Three of these guides per scooter pulley, 150,000 a year, pass the drive from a steel plate to posts that slide through them by 11.3 mm. Taking the mid-plane of the 2.28 mm plate and the shaft's axis as datums, each sits in a notch 12 mm wide that starts at 34.4 mm radius with 3 mm corners and is open outward at the plate's edge, at 45.1 mm radius, on a flat that starts at 30.8 mm radius and is 22.9 mm wide at 40.5 mm; its post starts at 38 mm radius, is 5.6 mm wide at the top with 0.5° of draft on each side, and ends 15.6 mm above the mid-plane at one end of travel and 4.3 mm at the other. It takes 75 N sideways without grease at up to 130 °C, must go in by hand, stay in place at 8,500 rpm and neither grip the post nor rattle.

Dry sliding and a push-in fit suit injection-moulded PA6, in a lubricated and heat-stabilised grade, since plain PA6 turns brittle in such heat. Even this grade softens at 130 °C, but 75 N on about 17 mm² of notch edge is under 5 MPa. An outer groove grips the plate and a slot takes the post.

The groove is 2.23 mm wide for the 2.28 mm plate, and its floor is 12.05 mm wide in the 12 mm notch. This 0.05 mm squeeze stops any rattle there. Spin throws it outward, but the closed end of the slot then meets the post, so it needs no clip.

The 6.08 mm slot leaves 0.27 mm of play on the post at the wide end of travel and 0.47 mm at the narrow end, less about 0.05 mm for the squeeze. Heat and moisture need that room; cold, it can rattle.

Above the plate the body is 2.6 mm high, so it stays below the post's top. A 0.8 mm chamfer under the slot leads it onto the post.

The part in CadQuery (millimetres):

```python
"""Slider. z = 0 is the middle of the groove that grips the plate."""

import cadquery as cq

FINE_DRAFT = 0.5
WALL_R = 53
POST_OUT = 44
PLATE_T = 2.28
NOTCH_IN, NOTCH_W, NOTCH_ROUND = 34.4, 12, 3
SLIDER_IN, SLIDER_KNEE, SLIDER_OUT, SLIDER_W, SLIDER_TOP = 31, 40.5, 45.8, 20.8, 2.6
NOSE_L, NOSE_W = 2.6, 11.6
SLOT_IN, SLOT_W, DIMPLE_AT, DIMPLE_D = 37.6, 6.08, 33.7, 2.4  # in the plate and hot, the slot has 0.1 of play on its post in low gear and 0.3 in high
SLIDER_BOTTOM, SLIDER_BOTTOM_W, SLOT_LEAD = 2, 16, 0.8
SLIDER_PRESS = 0.05  # the groove is this much tight on the plate's thickness, and its floor in the notch
GROOVE_W = PLATE_T - SLIDER_PRESS


def strip(x0, x1, width, corner):
    """A rounded rectangle from x0 to x1."""
    return (
        cq.Sketch()
        .push([((x0 + x1) / 2, 0)])
        .rect(x1 - x0, width)
        .reset()
        .vertices()
        .fillet(corner)
    )


def slider_web():
    """The outline of the groove's floor, which sits in the plate's notch."""
    return strip(NOTCH_IN, WALL_R, NOTCH_W + SLIDER_PRESS, NOTCH_ROUND)


def between(x0, x1):
    """Selects the outline's corners from x0 to x1."""
    return cq.selectors.BoxSelector((x0, -SLIDER_W, -1), (x1, SLIDER_W, 1))


high, low = GROOVE_W / 2 + SLIDER_TOP, -GROOVE_W / 2 - SLIDER_BOTTOM

# the slanted sides run on past the nose, which is rounded afterwards
half = [(2 * (SLIDER_IN + NOSE_L) - SLIDER_KNEE, NOSE_W - SLIDER_W / 2),
        (SLIDER_KNEE, SLIDER_W / 2), (SLIDER_OUT - 1.2, SLIDER_W / 2),
        (SLIDER_OUT, NOTCH_W / 2 + 0.5), (SLIDER_OUT, SLOT_W / 2), (SLOT_IN, SLOT_W / 2)]
outline = (
    cq.Sketch()
    .polygon([*half, *[(x, -y) for x, y in half[::-1]], half[0]])
    .vertices(between(SLIDER_KNEE - 0.1, SLIDER_KNEE + 0.1))
    .fillet(4)
    .reset()
    .vertices(between(SLOT_IN - 0.1, SLOT_IN + 0.1) + between(POST_OUT, SLIDER_OUT + 1))
    .fillet(0.4)
    .reset()
)
slider = (
    cq.Workplane("XY", origin=(0, 0, high))
    .placeSketch(outline)
    .extrude(low - high, taper=FINE_DRAFT)
)

# round nose
nose_r = (NOSE_L ** 2 + (NOSE_W / 2) ** 2) / (2 * NOSE_L)
behind_nose = (
    cq.Workplane("XY", origin=(SLIDER_IN + NOSE_L + 1, 0, low))
    .box(SLIDER_W, 2 * SLIDER_W, high - low, centered=(False, True, False))
)
nose = (
    cq.Workplane("XY", origin=(SLIDER_IN + nose_r, 0, high))
    .circle(nose_r)
    .extrude(low - high, taper=FINE_DRAFT)
    .union(behind_nose)
)
slider = slider.intersect(nose)

# leads onto the post
lead = (
    cq.Workplane("XY", origin=(0, 0, low))
    .placeSketch(strip(SLOT_IN - SLOT_LEAD, WALL_R + SLOT_LEAD, SLOT_W + 2 * SLOT_LEAD, 0.4 + SLOT_LEAD))
    .extrude(SLOT_LEAD + 0.1, taper=45)
)
slider = slider.cut(lead)

dimple = cq.Workplane("XY", origin=(DIMPLE_AT, 0, high + DIMPLE_D / 2)).sphere(DIMPLE_D / 2 ** 0.5)
slider = slider.cut(dimple)

web = cq.Workplane("XY").placeSketch(slider_web()).extrude(GROOVE_W / 2, both=True)
groove = cq.Workplane("XY").circle(WALL_R).extrude(GROOVE_W / 2, both=True).cut(web)
slider = slider.cut(groove)

# the lower lip is the narrower one
lip_sides = (
    cq.Workplane("XY", origin=(SLIDER_KNEE, 0, -PLATE_T))
    .pushPoints([(0, side * SLIDER_BOTTOM_W) for side in (-1, 1)])
    .box(SLIDER_W, SLIDER_BOTTOM_W, 2 * PLATE_T)
)
slider = slider.cut(lip_sides)

result = slider
```
